The control panel of our benchtop vacuum concentrator needs a skin that keeps spills out and shows the user where to press. Positions are in mm from the middle of the panel field, x to the right, y up the slope.

- Field: flat steel, 229 × 55, corner radius 12, ringed by a groove 1.5 wide.
- Twelve round-ended key openings, 15 × 11: y −17 at x −93, −69, −45, −21, 3; x 38 at y 11, −3, −17; x 64 and 89 at y 8 and −15. Rubber plungers in them, 11 × 7, stand 0.6 proud and sink 0.45 at 3.3 N.
- Display at (−45, 6): face 112 × 17, flush with the field; its outer 1 mm is blank.
- Rubber light pipes, 2.4 across, 0.3 proud: (64, 17.5), (89, 17.5), (58.5, −5.5), (69.5, −5.5), (89, −5.5).

It is wiped with 70% ethanol after runs. Yearly need: 300.

A film must cover the keys, yet let a finger move them by 0.45 mm. I use PET, which stands up to ethanol, 0.3 mm thick, so that its top lies level with the light pipes. It is glued to the field and ends at the groove.

Each key is embossed 0.6 mm high. That fits over the proud plunger, and a pressed key still stays 0.15 mm above the flat film. The flanks rise at only 30° from the film. The film therefore leaves the tool easily and keeps 0.3 × cos 30° = 0.26 mm of thickness there.

The display shows through an opening of 110 × 15 mm. This leaves 1 mm of film all round to stick to the blank rim and close the gap. The lamp holes are 2.2 mm, slightly smaller than the rubber pipes, so they grip them.

Forming over one simple tool and trimming afterwards suits 300 a year.

CAD program (CadQuery, mm):

```python
"""Overlay. The origin lies on the field's face, 38 mm up the slope from the field's middle; z points out of the panel."""

import cadquery as cq

PANEL_Y, PANEL, DISPLAY_AT, DISPLAY = -38, (229, 55, 12), (-45, -32), (110, 15)
KEY = (15, 11)
LAMP_D = 2.4
FILM = 0.3
EMBOSS = 0.6
KEYS = [(-93 + 24 * i, -55) for i in range(5)] + [(38, -27 - 14 * i) for i in range(3)] + [(x, y) for y in (-30, -53) for x in (64, 89)]
LAMPS = [(64, -20.5), (89, -20.5), (58.5, -43.5), (69.5, -43.5), (89, -43.5)]

pillows = cq.Workplane("XY").pushPoints(KEYS).slot2D(*KEY).extrude(EMBOSS, taper=60)
display = cq.Workplane("XY").center(*DISPLAY_AT).rect(*DISPLAY).extrude(FILM)
lamps = cq.Workplane("XY").pushPoints(LAMPS).circle((LAMP_D - 0.2) / 2).extrude(FILM)

result = (
    cq.Workplane("XY")
    .center(0, PANEL_Y)
    .rect(PANEL[0], PANEL[1])
    .extrude(FILM)
    .edges("|Z")
    .fillet(PANEL[2])
    .cut(display)
    .cut(lamps)
    .union(pillows.translate((0, 0, FILM)))
    .cut(pillows)
)
```
